This cover closes a 61 g palm drone from above, guards its four 38 mm rotors and must survive a 1 m drop; 200,000 are needed a year. From a datum on the floor amid the rotors (y to the tail, z up), rotor centres are at (±40.5, ±27.5), and the frame below meets it at z 27 outside and z 24 inside each 46 mm duct, with holes for 4 mm long, 1.4 mm screws 26.8 mm from each rotor centre (59° and −43° at rear left, mirrored elsewhere; heads at z 23.8) and at (±9.3, 40), heads at z 26.1. A nose cowl adjoins at y −9.3; an 11 × 14.7 × 1.1 mm status window sits at (0, 18.4, 41.4), sloping 12.5°, above four lights on a board at z 28, and has a 3 mm wide leg at its left and right edges, with a barb that hooks 5.5 mm below the window's underside; and a 6.2 mm button at (0, 3) has its skirt at z 41.2, hooks under z 36.6 and moves 0.25 mm.

The shell flies, so it must be light and take knocks: PP, injection moulded, with 0.7 mm walls. One upward draw forms fuselage and rings together.

Each ring's inlet is rolled over at 3.9 mm radius. That leads the air in smoothly and gives a thin edge the stiffness of a channel. Only these lips and the rings' screw bosses reach below z 27, to meet the frame.

Ten bosses of 2.8 mm have 1.1 mm pilots. The screws pass 0.9 mm of frame and hold in the remaining 3.1 mm.

The button runs in a 6.5 mm well. Its floor at z 40.7 catches the skirt after 0.5 mm, so the button can't be driven further in. A flat-sided sleeve below keys the legs, and its lower edge holds their hooks.

The status window lies on a ledge in a raised frame. A cross of ribs reaches down to z 30, 2 mm above the board, and gives each light its own cell. A tongue at the front lies under the cowl's edge and covers the joint above z 36.

The part in CadQuery (millimetres):

```python
"""Upper shell."""

import math
import cadquery as cq

THIN = 0.7  # PP mouldings: shell, frame, cowl and battery
DRAFT, BOSS_DRAFT, SHUT_DRAFT = 0.6, 0.9, 3  # walls and ribs; bosses and bores; edges of openings, where the mould's halves shut on each other
LEAN, TAPER, SHUT = (math.tan(math.radians(a)) for a in (DRAFT, BOSS_DRAFT, SHUT_DRAFT))
ROTOR_X, ROTOR_Y = 40.5, 27.5
ROTORS = {  # side, end, blade angle, spin seen from above (1 anticlockwise)
    "front left": (1, -1, 63, -1),
    "front right": (-1, -1, 124, 1),
    "rear right": (-1, 1, 86, -1),
    "rear left": (1, 1, 49, 1),
}
RING_R, THROAT_R = 29, 23
FLOOR_Z, THROAT_Z, SPLIT_Z, DECK_Z = 21, 24, 27, 29  # ring underside, inner seam, outer seam, ring top
LIP_R, LIP_CREST_R, LIP_LEAN = 3.9, 27.35, 10  # the flared inlet
WAIST_R = 1.5  # blend between a front and a rear ring
ROOT_X, ROOT_R, ROOT_ANGLE = 11, 11.3, 134  # blend from each ring into the fuselage
PIP_R = 26.8
PIP_SEAT_Z = 23.8
PIP_ANGLES = (59, -43)
HULL = [
    (-58, 13.7, 42.8, 11.3, 46.3, 47.2, 25.2),
    (-52, 14.0, 42.9, 11.3, 46.3, 47.2, 25.2),
    (-47, 14.2, 43.0, 11.3, 46.3, 47.2, 23.9),
    (-36, 14.7, 42.4, 11.4, 46.2, 47.1, 16.4),
    (-29, 15.0, 40.5, 11.5, 46.0, 47.0, 11.9),
    (-24, 15.2, 35.7, 11.6, 45.7, 46.7, 8.8),
    (-19, 15.4, 30.7, 11.6, 45.3, 46.3, 6.7),
    (-9, 15.7, 28.6, 11.6, 44.2, 45.3, 5.9),
    (3, 15.8, 28.2, 11.5, 42.7, 43.8, 5.9),
    (15, 15.7, 28.0, 11.3, 40.6, 41.8, 5.9),
    (29, 15.1, 27.8, 10.7, 37.3, 38.5, 5.9),
    (40, 14.4, 27.7, 10.0, 34.3, 35.5, 5.9),
    (51, 13.1, 27.6, 9.2, 31.2, 32.3, 5.9),
]
SIDE_BULGE = 0.07
FACET_LEAN = 1.5
NOSE_Y, NOSE_R, NOSE_Z, NOSE_X, NOSE_BEVEL = -55.3, 8.3, 38, 11.5, 1.25
TAIL_Y = 48.5
TAIL_R = 57
COVE = [  # blend of the wings into the fuselage: y, top z, toe x, how far it has sunk into the wall
    (-26, 29.6, 16.3, 0.5),
    (-20, 31.0, 17.1, 0.1),
    (-11, 33.0, 20.0, 0.1),
    (0, 34.5, 25.0, 0.1),
    (11, 33.5, 20.0, 0.1),
    (20, 32.0, 17.3, 0.1),
    (28, 31.3, 16.5, 0.1),
    (36, 31.0, 17.2, 0.1),
    (41, 30.6, 17.0, 0.15),
    (43.5, 30.0, 15.5, 0.5),
]
SEAM_Y = -9.3
COWL_EDGE = [(SEAM_Y, 31.5), (-21, 29.9), (-46.3, 29.4), (-46.6, SPLIT_Z)]  # y, z of a closed joint along the wing
PANEL_Y, PANEL_Z, PANEL_SLOPE = 18.4, 41.4, 12.5
PANEL_W = 11
PANEL_L = 14.7
PANEL_T = 1.1
PANEL_RIM = 0.9
PANEL_LEG_W = 3
PANEL_LEG_L = 5.5
BUTTON_Y = 3
BUTTON_D = 6.2
BUTTON_Z = 43.8
BUTTON_TRAVEL = 0.25
BUTTON_SPARE = 0.25
BUTTON_SKIRT_Z = 41.2
BUTTON_CATCH_Z = 36.6
BUTTON_LEG_W = 2.2
BAFFLE_X, BAFFLE_Z = 3.6, 30  # the cross of ribs between the icon lights
SCREW_L = 4
PILOT_D = 1.1
BOSS_D = 2.8
SEAT_T = 0.9
TAIL_SCREWS = [(x, 40) for x in (-9.3, 9.3)]
CORNERS = [(side, end) for side, end, *_ in ROTORS.values()]


def polar(r, angle, x=0.0, y=0.0):
    return x + r * math.cos(math.radians(angle)), y + r * math.sin(math.radians(angle))


PODS = [(s * ROTOR_X, e * ROTOR_Y) for s, e in CORNERS]
PIPS = [(s * x, e * y) for s, e in CORNERS for x, y in (polar(PIP_R, a, ROTOR_X, ROTOR_Y) for a in PIP_ANGLES)]


def along(rows, at):
    """The row between the given ones, on curves that never overshoot them."""
    steps = [b[0] - a[0] for a, b in zip(rows, rows[1:])]
    rates = [[(v - u) / h for u, v in zip(a, b)] for a, b, h in zip(rows, rows[1:], steps)]
    slopes = [rates[0], *([2 * p * q / (p + q) if p * q > 0 else 0 for p, q in zip(a, b)] for a, b in zip(rates, rates[1:])), rates[-1]]
    k = max([0, *(i for i in range(len(steps)) if rows[i][0] <= at)])
    t, h = (at - rows[k][0]) / steps[k], steps[k]
    return [(1 + 2 * t) * (1 - t) ** 2 * a + t * (1 - t) ** 2 * h * p + t * t * (3 - 2 * t) * b + t * t * (t - 1) * h * q
            for a, b, p, q in zip(rows[k], rows[k + 1], slopes[k], slopes[k + 1])]


def stations(first, last, count):
    return [first + (last - first) * k / (count - 1) for k in range(count)]


def inset(points, walls):
    """A line of points moved to its left, each leg by its wall."""
    legs = []
    for (x0, z0), (x1, z1), wall in zip(points, points[1:], walls):
        size = math.hypot(x1 - x0, z1 - z0)
        nx, nz = (z0 - z1) / size, (x1 - x0) / size
        legs.append((nx, nz, nx * x0 + nz * z0 + wall))
    ends = [(p[0] + leg[0] * wall, p[1] + leg[1] * wall) for p, leg, wall in ((points[0], legs[0], walls[0]), (points[-1], legs[-1], walls[-1]))]
    corners = [((c * e - b * f) / (a * e - b * d), (a * f - c * d) / (a * e - b * d)) for (a, b, c), (d, e, f) in zip(legs, legs[1:])]
    return [ends[0], *corners, ends[1]]


def flipped(*points):
    return [(-x, z) for x, z in reversed(points)]


def pins(d, z0, z1, points=((0, 0),)):
    """Drafted bosses or holes, d across at z1 and wider towards their root at z0."""
    height = abs(z1 - z0)
    cone = cq.Solid.makeCone(d / 2 + height * TAPER, d / 2, height, cq.Vector(0, 0, z0), cq.Vector(0, 0, z1 - z0))
    return cq.Workplane("XY").pushPoints(points).eachpoint(lambda at: cone.moved(at))


def rib(x0, x1, y0, y1, z0, z1):
    """A drafted rib or pocket, of these sizes at z1 and wider towards its root at z0."""
    height = abs(z1 - z0)
    root = cq.Plane(origin=((x0 + x1) / 2, (y0 + y1) / 2, z0), xDir=(1, 0, 0), normal=(0, 0, z1 - z0))
    return (
        cq.Workplane(root)
        .rect(abs(x1 - x0) + 2 * height * LEAN, abs(y1 - y0) + 2 * height * LEAN)
        .extrude(height, taper=DRAFT)
    )


def back_outline(y, wall=0.0):
    """Foot, shoulder, flank, crease and crown of the upper fuselage."""
    _, half, shoulder_z, crease_x, crease_z, crown_z, _ = along(HULL, y)
    lean = math.tan(math.radians(FACET_LEAN))
    shoulder = (half - (shoulder_z - SPLIT_Z) * lean, shoulder_z)
    flank = ((shoulder[0] + crease_x) / 2 + SIDE_BULGE * (crease_z - shoulder_z), (shoulder_z + crease_z) / 2 + SIDE_BULGE * (shoulder[0] - crease_x))
    steep = math.hypot(1, along(HULL, y + 0.5)[5] - along(HULL, y - 0.5)[5])
    points = [(half + (SPLIT_Z - FLOOR_Z) * lean, FLOOR_Z - wall), shoulder, flank, (crease_x, crease_z), (0, 2 * crown_z - crease_z), (-crease_x, crease_z)]
    return inset(points, [wall, wall, wall, wall * steep, wall * steep])[:5]


def back_section(y, wall=0.0):
    foot, shoulder, flank, crease, crown = back_outline(y, wall)
    return (
        cq.Workplane("XZ", origin=(0, y, 0))
        .moveTo(*foot)
        .lineTo(*shoulder)
        .bezier([flank, crease], includeCurrent=True)
        .bezier([crown, *flipped(crease)], includeCurrent=True)
        .bezier(flipped(shoulder, flank), includeCurrent=True)
        .lineTo(-foot[0], foot[1])
        .close()
        .val()
    )


def nose(wall):
    """The rounded, bevelled front of the cheeks."""
    def profile(x, less):
        centre, r = (NOSE_Y + NOSE_R + 0.2, NOSE_Z), NOSE_R - less
        front, bend, top = (polar(r, a, *centre) for a in (179, 138, 97))
        return (
            cq.Workplane("YZ", origin=(x, 0, 0))
            .moveTo(*front)
            .threePointArc(bend, top)
            .polyline([polar(40, 7, *top), (60, 60), (60, 15), (front[0] - 0.4, 15)], includeCurrent=True)
            .close()
            .val()
        )

    edge, out = NOSE_X - wall * math.tan(math.atan(NOSE_BEVEL) / 2), 16.5 - wall
    less = wall + (out - edge) * NOSE_BEVEL
    return cq.Solid.makeLoft([profile(-out, less), profile(-edge, wall), profile(edge, wall), profile(out, less)], True)


def tail(wall):
    """What lies ahead of the curved tail, with draft from the seam upwards."""
    lean, r = math.tan(math.radians(1.5)), TAIL_R - wall
    near_z, far_z = SPLIT_Z - 10, 55
    return cq.Solid.makeCone(
        r - (near_z - SPLIT_Z) * lean, r - (far_z - SPLIT_Z) * lean, far_z - near_z, cq.Vector(0, TAIL_Y - TAIL_R, near_z)
    )


def wing_plan(r, z):
    """The left pair of rings in plan, with their waist and their blends into the fuselage."""
    waist = (ROTOR_X + math.sqrt((RING_R + WAIST_R) ** 2 - ROTOR_Y**2), 0)
    toward = math.degrees(math.atan2(-ROTOR_Y, waist[0] - ROTOR_X))
    touch, tip, leave = (polar(r, a, ROTOR_X, ROTOR_Y) for a in (toward, 30, ROOT_ANGLE))
    centre, blend = polar(RING_R + ROOT_R, ROOT_ANGLE, ROTOR_X, ROTOR_Y), RING_R + ROOT_R - r
    bend, end = (polar(blend, a, *centre) for a in (-70, -math.degrees(math.acos((ROOT_X - centre[0]) / blend))))
    front = lambda p: (p[0], -p[1])
    return (
        cq.Workplane("XY", origin=(0, 0, z))
        .moveTo(*end)
        .lineTo(*front(end))
        .threePointArc(front(bend), front(leave))
        .threePointArc(front(tip), front(touch))
        .threePointArc((waist[0] - (RING_R + WAIST_R - r), 0), touch)
        .threePointArc(tip, leave)
        .threePointArc(bend, end)
        .close()
    )


def inlet(wall):
    """The air way through a ring's flared lip."""
    centre = (LIP_CREST_R, DECK_Z - LIP_R)
    start, middle, crest = (polar(LIP_R - wall, a, *centre) for a in (180 - LIP_LEAN, 130, 90))
    foot_r = start[0] - (start[1] - FLOOR_Z + 1) * math.tan(math.radians(LIP_LEAN))
    return (
        cq.Workplane("XZ")
        .moveTo(*start)
        .threePointArc(middle, crest)
        .polyline([(crest[0], DECK_Z + 1), (0, DECK_Z + 1), (0, FLOOR_Z - 1), (foot_r, FLOOR_Z - 1)], includeCurrent=True)
        .close()
        .revolve(360, (0, 0, 0), (0, 1, 0))
    )


def wing_top(x, y):
    """Height of the wing at x, y."""
    inside = max(LIP_CREST_R - math.hypot(x - ROTOR_X, abs(y) - ROTOR_Y), 0)
    return DECK_Z - LIP_R + math.sqrt(LIP_R**2 - inside**2)


def cove_section(y, wall):
    _, top_z, toe_x, sunk = along(COVE, y)
    _, shoulder, flank, crease, _ = back_outline(y)
    side = [(z, x) for x, z in ([(1 - u) ** 2 * a + 2 * u * (1 - u) * b + u * u * c for a, b, c in zip(shoulder, flank, crease)] for u in (0, 0.3, 0.6, 1))]
    side_x = lambda z: along(side, z)[1] if z > shoulder[1] else shoulder[0]
    corner = (side_x(DECK_Z), wing_top(side_x(DECK_Z), y))
    depth = sunk + wall * 1.15
    toe, corner, top = inset([(toe_x, wing_top(toe_x, y)), corner, (side_x(top_z), top_z)], [depth, depth])
    corner = (corner[0] + 0.15, corner[1] + 0.15)
    heart = [(top[0] - 2.5, top[1]), (top[0] - 2.5, THROAT_Z + 1), (toe[0] - 1, THROAT_Z + 1)]
    return (
        cq.Workplane("XZ", origin=(0, y, 0))
        .moveTo(*toe)
        .bezier([corner, top], includeCurrent=True)
        .polyline(heart, includeCurrent=True)
        .close()
        .val()
    )


def back(wall):
    """The upper fuselage, solid; with a wall, the room inside it."""
    body = cq.Solid.makeLoft([back_section(y, wall) for y in stations(HULL[0][0], HULL[-1][0], 38)])
    return cq.Workplane(obj=body).intersect(nose(wall)).intersect(tail(wall))


def upper_skin(wall):
    """Upper fuselage, ring lips and the blends between them."""
    wing = wing_plan(RING_R - 1.2 * wall, DECK_Z - wall).extrude(-(DECK_Z - THROAT_Z + 1))  # the rim is thicker, to seat on the frame's
    for x, y in PODS:
        if x > 0:
            wing = wing.cut(inlet(wall).translate((x, y, 0)))
    cove = cq.Workplane(obj=cq.Solid.makeLoft([cove_section(y, wall) for y in stations(COVE[0][0], COVE[-1][0], 30)]))
    return back(wall).union(wing.add(wing.mirror("YZ"))).union(cove.add(cove.mirror("YZ")))


def cowl_zone(gap=0.0, lean=LEAN):
    """All that the nose cowl takes from the skin."""
    seam = [(SEAM_Y + gap + (z - BUTTON_Z) * lean, z) for z in (55, COWL_EDGE[0][1])]
    return cq.Workplane("YZ").polyline([*seam, *COWL_EDGE[1:], (-60, SPLIT_Z), (-60, 55)]).close().extrude(16.6, both=True)


def panel_plane(above=0.0):
    """The underside of the icon panel."""
    slope = math.radians(PANEL_SLOPE)
    plane = cq.Plane(origin=(0, PANEL_Y, PANEL_Z), xDir=(1, 0, 0), normal=(0, math.sin(slope), math.cos(slope)))
    return cq.Workplane(plane).workplane(offset=above + 0.1 - PANEL_T)


def under_panel(above=0.0):
    """All that lies below the panel's plane."""
    return panel_plane(above).rect(100, 100).extrude(-50)


def below(z):
    return cq.Workplane("XY").box(160, 140, z, centered=(True, True, False))


def pilots(seat_z, points, length=SCREW_L):
    """The pilot holes for screws whose heads bear at seat_z and whose tips point up."""
    return cq.Workplane("XY", origin=(0, 0, seat_z)).pushPoints(points).circle(PILOT_D / 2).extrude(length + 0.55)


LAP_Y, LAP_Z = SEAM_Y - 1.8, 36


def lap(y0, y1, wall):
    return cq.Workplane(obj=cq.Solid.makeLoft([back_section(y, wall) for y in (y0, y1)], True))


BUTTON_LEDGE_Z = BUTTON_SKIRT_Z - BUTTON_TRAVEL - BUTTON_SPARE


def button_sleeve(grow, d, z0, z1):
    """Round at its ends and flat at its sides, like the button's pair of legs; wider towards z0."""
    flat = rib(-6, 6, BUTTON_Y - BUTTON_LEG_W / 2 - grow, BUTTON_Y + BUTTON_LEG_W / 2 + grow, z0, z1)
    return flat.intersect(pins(d, z0, z1, [(0, BUTTON_Y)]))


x, y = PANEL_W / 2 + 0.15, PANEL_L / 2 + 0.15

# the icon panel's barbs hook under these
catches = (
    rib(x + 0.15, x + 0.15 + THIN, PANEL_Y - 3.6, PANEL_Y + 1.6, 42, 30)
    .union(rib(-x - 0.15, -x - 0.15 - THIN, PANEL_Y - 3.6, PANEL_Y + 1.6, 42, 30))
    .cut(under_panel(0.2 - PANEL_LEG_L))
)
ledge = rib(-x - 1.1, x + 1.1, PANEL_Y - y - THIN, PANEL_Y + y + 0.4, 46, 36).cut(under_panel(-THIN))

room = (
    upper_skin(THIN)
    .cut(catches)
    .cut(ledge)  # and it lies on this ledge
    .cut(pins(BOSS_D, 38, SPLIT_Z, TAIL_SCREWS))
    .cut(pins(BUTTON_D + 0.45 + 2 * THIN, 46, BUTTON_LEDGE_Z - THIN, [(0, BUTTON_Y)]))  # the button's well, whose floor stops a hard press
    .cut(button_sleeve(0.2 + THIN, BUTTON_D + 0.3 + 2 * THIN, BUTTON_LEDGE_Z, BUTTON_CATCH_Z))  # keys its legs, which hook under it
)

# lies under the cowl's edge
tongue = (
    lap(SEAM_Y - 0.5, SEAM_Y + 1.2, THIN - 0.3)
    .cut(cowl_zone())
    .union(lap(LAP_Y - 1, SEAM_Y + 0.3, THIN + 0.1))
    .cut(lap(LAP_Y - 1.5, SEAM_Y + 2, 2 * THIN + 0.1))
    .cut(cowl_zone(LAP_Y - SEAM_Y, SHUT))
    .cut(below(LAP_Z))
)

# raised frame of the icon panel
frame = (
    cq.Workplane("XY", origin=(0, PANEL_Y, 30))
    .rect(PANEL_W + 2 * PANEL_RIM + 0.2, PANEL_L + 2 * PANEL_RIM - 0.1)
    .extrude(20)
    .edges("|Z")
    .fillet(1.3)
    .intersect(under_panel(PANEL_T - 0.1))
    .faces(">Z")
    .edges()
    .chamfer(0.25)
)

# gives each icon light a cell of its own
baffle = (
    rib(-THIN / 2, THIN / 2, PANEL_Y - y + 0.4, PANEL_Y + y - 0.6, 43, BAFFLE_Z)
    .union(rib(-BAFFLE_X, BAFFLE_X, PANEL_Y - THIN / 2, PANEL_Y + THIN / 2, 43, BAFFLE_Z))
    .intersect(under_panel(-0.1))
)

# only the lips reach below the seam
under_seam = (
    cq.Workplane("XY", origin=(0, 0, SPLIT_Z))
    .rect(150, 130)
    .pushPoints(PODS)
    .circle(THROAT_R + 2.15)
    .extrude(-10)
)

# the panel's seat, sunk straight down
seat = cq.Workplane("XY").rect(2 * x, 2 * y + 0.2).val()
seat = seat.fillet2D(0.6, seat.Vertices()).moved(cq.Location(panel_plane().plane))
seat = cq.Solid.extrudeLinear(seat, [], cq.Vector(0, 0, 3))

# the board's lights reach the icons through this window
window = (
    cq.Workplane("XY", origin=(0, PANEL_Y - 0.2, 36))
    .rect(PANEL_W - 2, PANEL_L - 2.5)
    .extrude(10)
    .edges("|Z")
    .fillet(1)
    .union(cq.Workplane("XY", origin=(0, PANEL_Y - 0.2, 36)).rect(2 * x, PANEL_LEG_W + 1).extrude(10))
)

button_bore = (
    cq.Workplane("XY", origin=(0, BUTTON_Y, BUTTON_LEDGE_Z))
    .circle((BUTTON_D + 0.3) / 2)
    .extrude(46 - BUTTON_LEDGE_Z)
)

shell = (
    upper_skin(0)
    .union(frame)
    .cut(room)
    .cut(under_seam)
    .cut(below(THROAT_Z))
    .cut(cowl_zone())
    .union(tongue)
    .union(pins(BOSS_D, DECK_Z - THIN + 0.1, PIP_SEAT_Z + SEAT_T, PIPS))
    .cut(pilots(PIP_SEAT_Z, PIPS))
    .cut(pilots(SPLIT_Z - SEAT_T, TAIL_SCREWS, 6.7))
    .cut(cq.Workplane(obj=seat))
    .cut(window)
    .union(baffle)
    .cut(button_bore)
    .cut(button_sleeve(0.15, BUTTON_D + 0.26, BUTTON_CATCH_Z - 1, BUTTON_LEDGE_Z + 0.1))
)

result = shell
```
